Closing the rear of a pressure housing at 50 m depth (5 bar outside), this cap also carries the electronics tray and every socket. The tube is 219 mm outside, with a 213 mm seat 28 mm deep. Outside the cap stands a 4 mm saddle plate with a 170.4 mm hole and a hole for a 5 mm dowel 103 mm above the axis, which sets the cap's angle. The tray's tab is held by two M5 screws, 22 mm either side of the axis and 17 mm above it. There are six M16×1.5, five M12×1.5 and one M20×1.5 sockets, which screw into the cap, the largest with a 27 mm hexagon, and an M4 earth screw outside. Make 20 a year, for brackish water.

All twelve sockets must fit inside the saddle's hole. On a 136 mm circle, at 30° steps, they stand 35 mm apart, and the largest hexagon's corners reach 83.6 mm radius, just inside the 85 mm step.

The cap is turned from 316. A 170 mm step, 4 mm high, centres it in the saddle and makes the plate 14 mm thick where the sockets are. As a simply supported disc of 108 mm radius it sees 1.24 × 0.5 × (108/14)² = 37 MPa at its middle, and perhaps twice that beside the sockets' holes.

The 212.9 mm spigot has two grooves that squeeze 3.5 mm cords to 2.75. It is hollowed to 198 mm, so the tray's tab reaches the plate.

The tray's threads, the earth thread and the dowel hole are all blind; only the sockets pierce the plate, and they bring their own seals.

The part in FreeCAD (millimetres):

```python
"""Pod cap. Carries the chassis and every socket, so that all is wired and tried before the tube goes over it. A dowel clocks it in its saddle.
y is up; z = 0 is the flange's face on the tube's end, and z runs into the tube."""

import FreeCAD as App
import Part
from FreeCAD import Vector
from math import cos, radians, sin

sides = (1, -1)                 # left, right
groove_depth = 2.75
groove_w = 4.8
groove_at = (8, 17)
seat_play = 0.1
pod_d = 219
pod_seat = 213
pod_flange, pod_step_d, pod_spigot, ring_t = 10, 170, 24, 4
pod_dowel, pod_dowel_r = (5, 10), 103
port_circle = 136
port_thread, signal_thread, supply_thread = 16, 12, 20  # 310 V motors, 24 V devices and the supply: no plug fits a socket of another kind
ports = {port_thread: {"left track": 15, "right track": 165, "left front": 345, "right front": 195, "left rear": 315, "right rear": 225},
         signal_thread: {"left lamp": 45, "right lamp": 135, "sonar": 75, "front camera": 105, "rear camera": 255},
         supply_thread: {"supply": 285}}
chassis_screws = 44
chassis_screw_z = 17
Z = Vector(0, 0, 1)


def polar(d, count, start=0):
    return [(d / 2 * cos(radians(start + k * 360 / count)), d / 2 * sin(radians(start + k * 360 / count))) for k in range(count)]


def turned(profile):
    """A turned body from its (diameter, z) corners."""
    points = [Vector(d / 2, 0, z) for d, z in profile]
    face = Part.Face(Part.makePolygon(points + points[:1]))
    return face.revolve(Vector(0, 0, 0), Z, 360)


def hole(at, way, d, depth, point=False):
    """What a drill takes out, from at along way."""
    tip = [(0, depth + 0.3 * d)] if point else [(0, depth)]
    place = App.Placement(Vector(*at), App.Rotation(Z, way))
    return turned([(0, 0), (d, 0), (d, depth), *tip]).transformed(place.toMatrix())


def tapped(at, way, d, thread, core, drilled):
    """A blind tapped hole: the thread, then the tap drill's hole and its point."""
    place = App.Placement(Vector(*at), App.Rotation(Z, way))
    return turned([(0, 0), (d, 0), (d, thread), (core, thread), (core, drilled), (0, drilled + 0.3 * core)]).transformed(place.toMatrix())


def sealed_spigot(seat, root, way):
    """Corners of a spigot with two O-ring grooves, from its root toward its tip."""
    d, floor = seat - seat_play, seat - 2 * groove_depth
    corners = [(d, root)]
    for z in groove_at:
        corners += [(d, root + way * (z - groove_w / 2)), (floor, root + way * (z - groove_w / 2)), (floor, root + way * (z + groove_w / 2)), (d, root + way * (z + groove_w / 2))]
    return corners


pod_plate = pod_flange + ring_t
port_at = {name: polar(port_circle, 1, angle)[0] for angles in ports.values() for name, angle in angles.items()}
dowel_depth = pod_dowel[1] - ring_t


def pod_end():
    return turned([(0, -pod_plate), (pod_step_d - 2, -pod_plate), (pod_step_d, 1 - pod_plate), (pod_step_d, -pod_flange), (pod_d - 2, -pod_flange), (pod_d, 1 - pod_flange), (pod_d, 0),
                   *sealed_spigot(pod_seat, 0, 1), (pod_seat - seat_play, pod_spigot - 2), (pod_seat - 2, pod_spigot), (198, pod_spigot), (198, 0), (0, 0)])


cap = pod_end()
cap = cap.cut([hole((*port_at[name], 0), -Z, size, pod_plate) for size, angles in ports.items() for name in angles])
cap = cap.cut([tapped((s * chassis_screws / 2, chassis_screw_z, 0), -Z, 5, 7.5, 4.2, 10.5) for s in sides])
cap = cap.cut(tapped((0, 0, -pod_plate), Z, 4, 6.5, 3.3, 8.5))
cap = cap.cut(hole((0, pod_dowel_r, -pod_flange), Z, pod_dowel[0], dowel_depth + 0.6, point=True))

result = cap
Part.show(result)
```
